A control box 130 mm wide and 300 long needs a floor that cools a 0.8 kg power supply, holds the earth stud and lets warm air out at the front. From the middle of the front edge, the supply covers 45 mm left to 17 right and 20 to 260 back, with M3 screws at 40.5 left and 12.5 right, 24 and 256 back. A circuit board stands on six M3 posts at 48.5 left and 20.5 right, 114, 221.5 and 266 back. The walls take M4 screws at ±58, 21 and 272 back, and the M4 earth stud is at 38 right, 260 back. The outlet should have 900 mm² or more. We make 300 boxes a year.

Cooling and earthing both ask for metal, so this is aluminium sheet, cut flat by laser. It is 4 mm thick, which spreads the supply's heat and gives an M3 thread eight turns. Supply and posts therefore screw straight into the floor, without nuts underneath.

The vents go where the supply leaves the sheet free. Eight slots of 4 x 12 mm lie ahead of it, and four of 4 x 44 mm beside its front end. Together they open about 1,050 mm². At 4 mm wide they keep fingers out.

Wall screws and earth stud pass through 4.5 mm holes. The laser cuts the outline, slots and clearance holes in one go; the ten M3 threads follow in a drill jig. Tumbling then breaks the sharp edges, so the leads inside aren't cut.

CAD program (build123d, mm):

```python
"""Box floor."""

from build123d import *

UP = (0, 0, 1)
BELOW = (Align.CENTER, Align.CENTER, Align.MAX)
SIDES = (-1, 1)
PLATE = 15  # tap_through's depth unless told; the floor gives its own
CLEAR = {3: 3.4, 4: 4.5, 5: 5.5, 6: 6.6, 8: 9, 10: 10.2}
BOX_L = 300
BOX_W = 130
FLOOR_T = 4
WALL_X = 58
COVER_SCREWS = [(s * WALL_X, y) for s in SIDES for y in (21, 272)]
VENT_PITCH = 8
FLOOR_VENT_W = 4
FLOOR_VENTS = [(x, 10, 12) for x in range(-44, 17, VENT_PITCH)] + [(x, 26, 44) for x in range(22, 47, VENT_PITCH)]  # x, y, length
SPINDLE_SUPPLY = dict(length=240, width=62, high=31, holes=(232, 53))
SPINDLE_SUPPLY_AT = (-14, 140)
BOARD_AT = (-18.5, 190)
BOARD_HOLES = [(x, y) for x in (-30, 39) for y in (-76, 31.5, 76)]
EARTH_AT = (38, 260)


def place(x, y, z, way=UP, side=None):
    """A location whose z points along way and whose x points along side."""
    return Plane(origin=(x, y, z), x_dir=side, z_dir=way).location


def grid(pitch_x, pitch_y, x=0, y=0):
    return [(x + a * pitch_x / 2, y + b * pitch_y / 2) for a in SIDES for b in SIDES]


def on(z, spots):
    return [(x, y, z) for x, y in spots]


def outline(*corners):
    """A polygon from corners (x, y) or (x, y, radius)."""
    area = sum(a[0] * b[1] - b[0] * a[1] for a, b in zip(corners, corners[1:] + corners[:1]))
    with BuildSketch() as shape:
        Polygon(*[c[:2] for c in corners[::1 if area > 0 else -1]], align=None)
        for x, y, r in (c for c in corners if len(c) == 3):
            fillet(shape.vertices().sort_by_distance((x, y, 0))[0], r)
    return shape.sketch


def rectangle(x0, x1, y0, y1, top_r=0, bottom_r=0):
    low, high = ((r,) if r else () for r in (bottom_r, top_r))
    return outline((x0, y0, *low), (x1, y0, *low), (x1, y1, *high), (x0, y1, *high))


def drill(points, d, depth, way=UP):
    with Locations(*[place(*p, way) for p in points]):
        Cylinder(d / 2, depth, align=BELOW, mode=Mode.SUBTRACT)


def tap_through(points, m, depth=PLATE, way=UP):
    drill(points, m, depth, way)


BOARD_POSTS = [(BOARD_AT[0] + x, BOARD_AT[1] + y) for x, y in BOARD_HOLES]
SPINDLE_SUPPLY_SCREWS = grid(*SPINDLE_SUPPLY["holes"][::-1], *SPINDLE_SUPPLY_AT)
FLOOR_HOLES, FLOOR_THREADS = COVER_SCREWS + [EARTH_AT], BOARD_POSTS + SPINDLE_SUPPLY_SCREWS

with BuildPart() as floor:
    with BuildSketch():
        add(rectangle(-BOX_W / 2, BOX_W / 2, 0, BOX_L, 2, 2))
        for x, y, length in FLOOR_VENTS:
            with Locations((x, y)):
                SlotOverall(length, FLOOR_VENT_W, rotation=90, mode=Mode.SUBTRACT)
    extrude(amount=FLOOR_T)
    drill(on(FLOOR_T, FLOOR_HOLES), CLEAR[4], FLOOR_T)
    tap_through(on(FLOOR_T, FLOOR_THREADS), 3, FLOOR_T)

result = floor.part
```
